The lower seat of a DN100 mixing valve is a separate piece, because the 101 mm plug has to enter the body through the same opening first. Please design it; 3,000 a year.

Take the downward-facing shoulder in the body as datum. Above it is an M105 x 2 thread, 16 mm long, which opens into the mixing chamber. Below it the port is 114 mm across and is the only access for a tool.

The plug comes down on the seat with a 45° cone that widens from 94.4 to 101 mm. The seat's top edge must lie 18 mm above the datum to give the right stroke. Four wings under the plug, 94.4 mm across, are guided in the ring. They reach 38 mm below that edge when shut and 8 mm when the plug is lifted 30 mm.

The plug can press down with 4,500 N. The water is closed-circuit, 5 to 120 °C. A leak of 0.1% of full flow is acceptable.

The ring screws in from below until its 112 mm flange meets the shoulder. It is turned from thick-walled stainless 304 pipe, since a 95 mm bore would turn most of a solid bar into chips. Stainless keeps the sealing edge free of rust, and the allowed leak needs no rubber facing.

Thread, shoulder and seat are cut in one chucking, so the seat runs true to the thread. The seat is a 45° land from 98 down to 95 mm. Under 4,500 N its projected 455 mm² carries about 10 N/mm².

The bore leaves the wings 0.3 mm a side, and with the plug fully lifted 6.5 mm of them is still guided below the land.

The plug pushes the ring away from its shoulder, so the thread takes the load: 4,500 / (π × 105 × 12) = 1.1 N/mm² over its cylinder. A 4 mm relief lets the threading tool run out at the flange.

Four 5 mm holes in the lower face take a pin key. They sit midway between bore and rim, with 1.75 mm of metal on each side.

CAD program (OpenSCAD, mm):

```openscad
// Seat ring. The lower seat, screwed in from below with a pin key.
// z = 0 is the shoulder; RING_Z and RING_TOP are heights from the outer face of the port below.

$fn = 192;
eps = 0.01;

SEAT_D = 95;
SEAT_LAND = 1.5;
RING_Z = 72;
RING_TOP = 90;
RING_THREAD = 105;
RING_PITCH = 2;
RING_FLANGE_D = 112;
RING_FLANGE_T = 8;
KEY_HOLE = 5;
KEY_DEPTH = 4;
KEY_CIRCLE = 103.5;

RING_H = RING_TOP - RING_Z;

seat = SEAT_D / 2;
thread = RING_THREAD / 2;
relief = thread - 1.5;
width = 2 * RING_PITCH;

module ring_body() {
    rotate_extrude()
        polygon([
            [seat, -RING_FLANGE_T],
            [RING_FLANGE_D / 2, -RING_FLANGE_T],
            [RING_FLANGE_D / 2, 0],
            [relief, 0],
            [relief, width],
            [thread, width],
            [thread, RING_H - 1.5],
            [thread - 1.5, RING_H],
            [seat + SEAT_LAND, RING_H],
            [seat, RING_H - SEAT_LAND]
        ]);
}

// Blind hole with a drill point, opening downwards at z = 0.
module key_hole() {
    rotate_extrude()
        polygon([
            [0, -eps],
            [KEY_HOLE / 2, -eps],
            [KEY_HOLE / 2, KEY_DEPTH],
            [0, KEY_DEPTH + 0.3 * KEY_HOLE]
        ]);
}

difference() {
    ring_body();
    for (a = [0 : 90 : 270])
        rotate([0, 0, a])
            translate([KEY_CIRCLE / 2, 0, -RING_FLANGE_T])
                key_hole();
}
```
